Carrier for the control gear in a machine cabinet, 150 a year. Datum: the left of two M8 threads in the tops of two frame rails. The second is 363 mm to its right.

Front side, toward the door:
- a 35 mm rail, screwed at x = 45 and 355, height 390
- an air unit, at x = 275 and 335, height 120

Back side:
- a closed box 400 × 200 × 150, screwed at x = 30 and 370, heights 205 and 355
- a second rail inside it, at x = 45 and 355, height 280

All these take M5 screws, put in from the gear's side only. An earth terminal, M5, goes at x = 380, height 140. About a dozen cables and hoses cross from front to back low down.

The gear weighs about 4 kg; plugging wires pushes with 30 N at the upper rail. Room: x from −28 to 423, height 600.

One L-shaped sheet is enough: a foot on the rails and an upright 35 mm behind the threads. It is laser-cut from 2.66 mm galvanised DX51D and bent once. Zinc protects the sheet and leaves bare metal under the earth terminal, where paint would have to be masked.

The upright is 430 mm wide and 510 high. Ten 7 mm holes take M5 rivet nuts, so each device is screwed on from its own side with nothing to hold behind. The earth stud has a 5 mm hole.

Cables cross through one rounded opening, 180 × 60 mm. Its bare laser-cut edge would chafe them, so 430 mm of push-on edge trim, the size for 1 to 4 mm sheet, goes round it before the first cable. The opening leaves 250 mm of sheet, or 295 mm³. A 30 N push at the upper rail gives 9 N m there: 30 MPa. Stiffness is the weaker point, since the rail gives by about 6 mm: 4.2 in the upright, 0.7 more for the opening, and 1 or more in the foot between its two screws and the bend. I accept that for hand wiring and save the side flanges.

The part in build123d (millimetres):

```python
"""Switchgear plate, in the cabinet's coordinates: x to the right, y to the back, z up. The brief's datum, the left M8 thread, lies at (1125, 350, 110)."""

import math
from types import SimpleNamespace as Sizes
from build123d import *

CLEAR = {3: 3.4, 4: 4.5, 5: 5.5, 6: 6.6, 8: 9, 10: 11, 12: 13.5, 16: 18}
RIVET_NUT = {4: (6, 8.5), 5: (7, 10), 6: (9, 11), 8: (11, 13)}  # hole, and length as set
STUD_HOLE = 5
SHEET = 1.9


def polar(r, angle, about=(0, 0)):
    return about[0] + r * math.cos(math.radians(angle)), about[1] + r * math.sin(math.radians(angle))


def grid(us, vs):
    return [(u, v) for u in us for v in vs]


TABLE_W = 1550
LEFT = 22
RIGHT = TABLE_W - SHEET
RAIL_TOP = 110
CROSS_X = (LEFT + 40, 470, 1105, RIGHT - 40)
GEAR_PLATE, GEAR_PLATE_Y, GEAR_PLATE_T, DIN_X = (1110, 1540, 620), 385, 2.66, (1160, 1490)
DIN_Z = (500, 390)  # the 24 V rail faces the door; the 400 V rail is on the plate's back, in a box with a screwed lid
MAINS_BOX_SCREWS = grid((1155, 1495), (315, 465))
AIR_UNIT_SCREWS, GEAR_PLATE_SCREWS = [(1400, 230), (1460, 230)], [(CROSS_X[2] + 20, 350), (CROSS_X[3] - 20, 350)]
PLATE_EARTH = (1505, 250)
WAYS = {"x": Vector(1, 0, 0), "y": Vector(0, 1, 0), "z": Vector(0, 0, 1)}
CUT = Mode.SUBTRACT
HOLES = []  # the hole table of the pieces built so far


def plane(axis, at):
    return Plane(WAYS[axis] * at, WAYS["y" if axis == "x" else "x"], WAYS[axis] * (-1 if axis == "y" else 1))


def belt(circles, wall=0):
    """The outline that a belt takes round circles (u, v, r), anticlockwise; r < 0 is a hollow. With wall, that far inside."""
    circles = [(u, v, r - wall) for u, v, r in circles]
    pairs = list(zip(circles, circles[1:] + circles[:1]))
    normals = [math.degrees(math.atan2(b[1] - a[1], b[0] - a[0]) - math.acos((a[2] - b[2]) / math.dist(a[:2], b[:2]))) for a, b in pairs]
    edges = []
    for k, (a, b) in enumerate(pairs):
        first, last = normals[k - 1], normals[k]
        wrap = (last - first) % 360 if a[2] > 0 else -((first - last) % 360)
        edges.append(Edge.make_three_point_arc(*(polar(a[2], first + wrap * f, a) for f in (0, 0.5, 1))))
        edges.append(Edge.make_line(polar(a[2], last, a), polar(b[2], last, b)))
    return Face(Wire(edges))


def slot(a, b, width):
    return belt([(*a, width / 2), (*b, width / 2)])


def discs(places, d):
    return [Pos(*place) * Face(Wire.make_circle(d / 2)) for place in places]


def prism(axis, sketch, start, stop, mode=Mode.ADD):
    """Extrudes one outline or several from start to stop."""
    faces = [plane(axis, start) * face for face in (sketch if isinstance(sketch, list) else [sketch])]
    extrude(faces, abs(stop - start), dir=WAYS[axis] * math.copysign(1, stop - start), mode=mode)


def list_holes(kind, axis, places, d, start, stop, through=False):
    along = WAYS[axis] * math.copysign(1, stop - start)
    HOLES.extend(Sizes(kind=kind, d=d, at=plane(axis, start).from_local_coords(at), along=along, depth=abs(stop - start), through=through) for at in places)


def drill(axis, places, d, start, stop, kind="drill", through=False):
    prism(axis, discs(places, d), start, stop, CUT)
    list_holes(kind, axis, places, d, start, stop, through)


def folded(axis, line, thick, start, stop, radius=None):
    """A sheet bent along one direction; line is the corners of its left face."""
    points, radius = [Vector(*p) for p in line], radius or thick
    ways = [(q - p).normalized() for p, q in zip(points, points[1:])]
    rights = [Vector(w.Y, -w.X) * thick for w in ways]
    sides = []
    for f in (0, 1):
        here, edges = points[0] + rights[0] * f, []
        for k in range(1, len(ways)):
            turn = ways[k - 1].cross(ways[k]).Z
            back = (radius if turn > 0 else radius + thick) * math.tan(math.radians(ways[k - 1].get_angle(ways[k])) / 2)
            p, q = points[k] - ways[k - 1] * back + rights[k - 1] * f, points[k] + ways[k] * back + rights[k] * f
            edges += [Edge.make_line(here, p), Edge.make_tangent_arc(p, ways[k - 1], q)]
            here = q
        sides += edges + [Edge.make_line(here, points[-1] + rights[-1] * f)]
    ends = [Edge.make_line(points[k], points[k] + rights[k]) for k in (0, -1)]
    prism(axis, Face(Wire(sides + ends)), start, stop)


def din_screws():
    return grid((DIN_X[0] + 10, DIN_X[1] - 10), DIN_Z)


x0, x1, top = GEAR_PLATE
with BuildPart() as plate:
    folded("x", [(GEAR_PLATE_Y - 60, RAIL_TOP + GEAR_PLATE_T), (GEAR_PLATE_Y, RAIL_TOP + GEAR_PLATE_T), (GEAR_PLATE_Y, top)], GEAR_PLATE_T, x0, x1)
    drill("z", GEAR_PLATE_SCREWS, CLEAR[8], RAIL_TOP, RAIL_TOP + GEAR_PLATE_T)
    drill("y", din_screws() + AIR_UNIT_SCREWS + MAINS_BOX_SCREWS, RIVET_NUT[5][0], GEAR_PLATE_Y, GEAR_PLATE_Y + GEAR_PLATE_T)
    drill("y", [PLATE_EARTH], STUD_HOLE, GEAR_PLATE_Y, GEAR_PLATE_Y + GEAR_PLATE_T)
    prism("y", slot((1200, 200), (1320, 200), 60), GEAR_PLATE_Y, GEAR_PLATE_Y + GEAR_PLATE_T, CUT)  # cable way; 430 mm of push-on edge trim, bought, guards its edge

result = plate.part
```
